Drips from the crop must not fall on a laser scanner at the front of a greenhouse robot. The scanner's round head is 60 mm in diameter, its axis 40 mm ahead of an upright mounting plate; its top is 248 mm above the floor and its beam leaves at 235 mm, which must stay free all round the front.

The cover wanted sits on that plate, inside a panel window from x = -54.5 to 54.5 that ends at z = 301. Four 2.9 mm tapping screws come from behind the 2 mm plate at x = ±24, z = 260 and 284. It may stand out 90 mm, where a bumper protects it from knocks. It meets water, pesticide and sun; 20 are made a year.

Twenty a year don't pay for a mould, and the shape is curved and hollow, so it is printed in PA12 powder, which needs no supports and takes tapping screws.

The hood starts at z = 250, 2 mm above the scanner, and leaves the beam free. It is 80 mm wide and 77 deep: 10 mm beyond the head at each side and 7 in front, so drips fall clear of it.

The roof falls forward from z = 299 at the plate to 281 at the brow, about 14 degrees, and sheds water away from the panel. Front and side walls are 3 mm, the back 4. It is open below.

Four 2.3 mm pilot holes, 10 deep, take the screws: the lower two in 8 mm bosses, the upper two in the solid roof. A lip along the top, with an ear at each end, rises to z = 300 and halves the gap up to the window's edge, from 2 mm to 1.

The model, in build123d:

```python
"""Lidar hood. The origin is on the plate's front face, at the hood's underside, 250 above the floor; the hood stands out toward -y.
HOOD_ZS and HOOD_SCREWS give heights above the floor."""

from functools import cache
from build123d import *

HOOD_HALF, HOOD_DEPTH, HOOD_ZS, HOOD_EAR = 40, 77, (250, 281, 299), 5
HOOD_SCREWS = [(x, z) for x in (-24, 24) for z in (260, 284)]
ADD = Mode.ADD
CUT = Mode.SUBTRACT
WAYS = {"+X": (1, 0, 0), "-X": (-1, 0, 0), "+Y": (0, 1, 0), "-Y": (0, -1, 0), "+Z": (0, 0, 1), "-Z": (0, 0, -1)}
RIGHTWARD = {"+X": "+Y", "-X": "-Y", "+Y": "-X", "-Y": "+X", "+Z": "+X", "-Z": "+X"}


def facing(x, y, z, up="+Z", across=None):
    """A plane through a point, with its normal and its own x named."""
    return Plane((x, y, z), WAYS[across or RIGHTWARD[up]], WAYS[up])


def extent(span):
    return abs(span[1] - span[0])


def rounds(diameter, zs, places=((0, 0),), plane=Plane.XY, mode=ADD):
    with BuildSketch(plane.offset(min(zs))) as outline:
        with Locations(*places):
            Circle(diameter / 2)
    extrude(outline.sketch, extent(zs), dir=plane.z_dir, mode=mode)


def holes(diameter, zs, places=((0, 0),), plane=Plane.XY):
    rounds(diameter, zs, places, plane, CUT)


def bowed_plan(half, depth, bow, corner):
    """Outline of a housing that stands out toward -y, with a bowed front."""
    with BuildSketch() as plan:
        with BuildLine():
            Polyline((half, bow - depth), (half, 0), (-half, 0), (-half, bow - depth))
            ThreePointArc((-half, bow - depth), (0, -depth), (half, bow - depth))
        make_face()
        fillet(plan.vertices().group_by(Axis.Y)[0], corner)
    return plan.sketch


@cache
def make_lidar_hood():
    low, brow, top = HOOD_ZS
    wall = facing(0, 0, -low, "-Y")
    with BuildPart() as hood:
        extrude(bowed_plan(HOOD_HALF, HOOD_DEPTH, 7, 10), top - low)
        extrude(Pos(0, -4) * bowed_plan(HOOD_HALF - 3, HOOD_DEPTH - 7, 6, 8), brow - low - 3, mode=CUT)
        with BuildSketch(Plane.YZ):
            Polygon((0, top - low), (-HOOD_DEPTH, top - low), (-HOOD_DEPTH, brow - low), (-4, top - low), align=None)
        extrude(amount=HOOD_HALF, both=True, mode=CUT)
        ear = [(HOOD_HALF, top - 8), (HOOD_HALF + HOOD_EAR, top - 2), (HOOD_HALF + HOOD_EAR, top + 1)]
        with BuildSketch(wall) as lip:  # the flange along the top, with an ear at each end
            Polygon(*ear, *[(-x, z) for x, z in ear[::-1]], align=None)
        extrude(lip.sketch, 4, dir=wall.z_dir)
        rounds(8, (0, 11), HOOD_SCREWS, wall)
        holes(2.3, (0, 10), HOOD_SCREWS, wall)
    return hood.part


result = make_lidar_hood()
```
